Between a robot joint's front retainer and its housing sits the ring that holds the output bearing and the fixed steel ring gear. Heights are from the output face, angles from x.
- Retainer: seats at 3, six M2 screws on a 48.8 circle from 24°.
- Customer's M3 screws: same circle, 54°, 174° and 294°.
- Bearing: Ø44, 1.8 to 6.8. Ring gear: 6.8 to 14.8, Ø44.01 from 8.8 on and slimmer before, with a groove round it at 11.5 that clears the radial screws' tips, resisting 2.5 N m up to 80 °C, with two Ø2 dowels at radius 20.2, 84° and 264°. The retainer pushes both rearward.
- Housing: Ø54, face at 8.5, bore 50 up to 17.3; six radial M2 screws at height 11.5, from 24°.
- A Ø2.5 dowel at radius 24.6, 114°, clocks retainer and housing.
- Turning carrier: Ø34 from 15.2 to 16, then Ø31 to 17. Grease must stay in.
- Side load 550 N.
- Red, in a colour that cannot chip; 6,000 a year.

Bearing and ring gear must share one axis, so one bore of 43.97 takes both, from 3 to 14.8, cut in a single pass. I turn the ring from 6061-T6 tube, which anodises an even red. The bore is 0.04 under the gear's diameter: heated, the ring takes the gear freely, and at 80 °C about 0.01 of grip remains. An N7 bore may reach 43.992, though, and then no grip is left at 80 °C. The two dowels, in holes through the rear lip, back that up: alone, they take the 2.5 N m at 62 N each.

The lip at 14.8 stops the gear and so takes the retainer's push. Further in, it follows the carrier's step with 0.3 gaps, a labyrinth for the grease.

Outside, the Ø54 band ends at 8.5 and a Ø49.92 spigot runs on to 17, with threads for the radial screws. The M3 threads go right through the band. They and the dowel's hole run out into flutes 3.2 wide along the spigot. The customer's screws must still end short of 8.5: the housing's face there covers their outer 0.9, and a longer screw would push the housing off. Between bore and M3 threads 0.9 of metal remains, and between bore and flutes 0.8.

The part in FreeCAD (millimetres):

```python
"""Red ring."""

import math

import FreeCAD as App
import Part
from FreeCAD import Vector

BODY_D = 54
RED_Z = 3
HOUSING_Z = 8.5
SEAM = 0.15  # chamfer on each side of a seam
EDGE = 0.4  # chamfer on the outer edges
LEAD = 0.3  # lead-in of seats and spigots
PRESS = 0.03
SHRINK = 0.04  # of the red ring on the ring gear: it slides in at 120 C, and 0.01 is left at 80 C
PIN_PRESS = 0.02
REGISTER_PLAY = 0.08  # of the spigot in the housing, on the diameter
SEAL_GAP = 0.6  # between the lip and the turning carrier, on the diameter
PITCH = {2: 0.4, 2.5: 0.45, 3: 0.5, 4: 0.7}
DRILL_POINT = 140
SCREW_CLOCK = 24  # first of the radial screws, and of the retainer's
SCREW_COUNT = 6
RADIAL_Z = 11.5
KEY_D = 2.5
RING_KEY_D = 2
RING_KEY_R = 20.2
SHELL_KEY_R = 24.6
SHELL_KEY_ANGLE = SCREW_CLOCK + 90
OUTPUT_BEARING = (35, 44, 5)
NEEDLE_BEARING = (3, 6.5, 6)  # HK0306
FACE_WIDTH = NEEDLE_BEARING[2]
THRUST_WASHER = (3.1, 8, 0.3)
END_FLOAT = 0.1  # on each side of a planet
CARRIER_FLOOR = 8.4
GEAR_Z = CARRIER_FLOOR + THRUST_WASHER[2] + END_FLOAT
GEAR_TOP = GEAR_Z + FACE_WIDTH
RED_BORE = OUTPUT_BEARING[1] - PRESS  # N7; one bore for the output bearing and the ring gear
RING_D = RED_BORE + SHRINK
POST_TOP = GEAR_TOP + END_FLOAT + THRUST_WASHER[2]
PLATE_D = 34
PLATE_T = 1.8
PLATE_TOP = POST_TOP + PLATE_T
PLATE_STEP_D, PLATE_STEP_Z, STEP_GAP = 31, 16, 0.3  # the red ring's lip reaches over this step: a labyrinth
FRONT_PCD = 48.8
FRONT_THREAD = 3
FRONT_CLOCK = SCREW_CLOCK + 30
RETAINER_THREAD = 4.2
REGISTER_D = 50
RED_TOP = PLATE_TOP
RING_SHOULDER_D = 39
TAP_ROOM = 3.2  # flutes in the spigot, into which the mounting threads and the dowel run out
Z_AXIS = Vector(0, 0, 1)


def polar(r, angle, z):
    return Vector(r * math.cos(math.radians(angle)), r * math.sin(math.radians(angle)), z)


def spaced(count, start=0):
    return [start + 360 * k / count for k in range(count)]


def corners(section):
    """Points round a turned section, which is given as (diameter, z) or (diameter, z, chamfer)."""
    plain = [Vector(p[0] / 2, 0, p[1]) for p in section]
    out = []
    for k, here in enumerate(plain):
        if len(section[k]) > 2:
            for other in (plain[k - 1], plain[(k + 1) % len(plain)]):
                out.append(here + (other - here).normalize() * section[k][2])
        else:
            out.append(here)
    return out


def half_section(section):
    points = corners(section)
    return Part.Face(Part.makePolygon(points + [points[0]]))


def point_length(d):
    return d / 2 / math.tan(math.radians(DRILL_POINT / 2))


def drill_depth(thread, depth):
    return depth + 1.5 * PITCH[thread] + 0.05


def tapped_hole(thread, depth):
    """A hole up from the origin; above it its pilot drill runs on, and ends in the point."""
    pilot = thread - PITCH[thread]
    pilot_depth = drill_depth(thread, depth)
    wall = Part.makeCylinder(thread / 2, depth)
    drill = Part.makeCylinder(pilot / 2, pilot_depth - depth, Vector(0, 0, depth))
    point = Part.makeCone(pilot / 2, 0, point_length(pilot), Vector(0, 0, pilot_depth))
    return wall.multiFuse([drill, point]).removeSplitter()


def flute(angle):
    """A slot from the mounting holes' circle outward, open to the outside of the spigot."""
    r, w = FRONT_PCD / 2, TAP_ROOM / 2
    end = Part.Arc(Vector(r, w, HOUSING_Z), Vector(r - w, 0, HOUSING_Z), Vector(r, -w, HOUSING_Z)).toShape()
    sides = Part.makePolygon([
        Vector(r, -w, HOUSING_Z), Vector(BODY_D / 2, -w, HOUSING_Z),
        Vector(BODY_D / 2, w, HOUSING_Z), Vector(r, w, HOUSING_Z),
    ])
    profile = Part.Face(Part.Wire([end] + sides.Edges))
    return profile.extrude(Vector(0, 0, RED_TOP - HOUSING_Z)).rotated(Vector(), Z_AXIS, angle)


def radial_hole(angle):
    """The hole for one of the six radial screws, from the outside inward."""
    hole = Part.makeCylinder(1, REGISTER_D - RING_D, Vector(REGISTER_D / 2, 0, RADIAL_Z), Vector(-1, 0, 0))
    return hole.rotated(Vector(), Z_AXIS, angle)


RETAINER_HOLES = [polar(FRONT_PCD / 2, a, RED_Z) for a in spaced(SCREW_COUNT, SCREW_CLOCK)]
FRONT_ANGLES = spaced(3, FRONT_CLOCK)
FRONT_HOLES = [polar(FRONT_PCD / 2, a, RED_Z) for a in FRONT_ANGLES]
FLUTE_ANGLES = [*FRONT_ANGLES, SHELL_KEY_ANGLE]
RING_KEY_HOLES = [polar(RING_KEY_R, a, GEAR_TOP) for a in spaced(2, SCREW_CLOCK + 60)]  # each behind a tooth
SHELL_KEY_HOLE = polar(SHELL_KEY_R, SHELL_KEY_ANGLE, RED_Z)

LIP_Z = PLATE_STEP_Z + STEP_GAP
RED_RING_SECTION = [
    (RED_BORE, RED_Z, LEAD), (BODY_D, RED_Z, SEAM), (BODY_D, HOUSING_Z, SEAM), (REGISTER_D - REGISTER_PLAY, HOUSING_Z),
    (REGISTER_D - REGISTER_PLAY, RED_TOP, EDGE), (PLATE_STEP_D + SEAL_GAP, RED_TOP), (PLATE_STEP_D + SEAL_GAP, LIP_Z),
    (PLATE_D + SEAL_GAP, LIP_Z), (PLATE_D + SEAL_GAP, POST_TOP), (RING_SHOULDER_D, POST_TOP), (RING_SHOULDER_D, GEAR_TOP), (RED_BORE, GEAR_TOP),
]

ring = half_section(RED_RING_SECTION).revolve(Vector(), Z_AXIS, 360)
ring = ring.cut([flute(a) for a in FLUTE_ANGLES])

holes = [Part.makeCylinder(FRONT_THREAD / 2, HOUSING_Z - RED_Z, p) for p in FRONT_HOLES]
holes += [tapped_hole(2, RETAINER_THREAD).translated(p) for p in RETAINER_HOLES]
holes += [Part.makeCylinder((RING_KEY_D + PIN_PRESS) / 2, RED_TOP - GEAR_TOP, p) for p in RING_KEY_HOLES]
holes.append(Part.makeCylinder((KEY_D - PIN_PRESS) / 2, HOUSING_Z - RED_Z, SHELL_KEY_HOLE))
holes += [radial_hole(a) for a in spaced(SCREW_COUNT, SCREW_CLOCK)]

result = ring.cut(holes).removeSplitter()
Part.show(result)
```
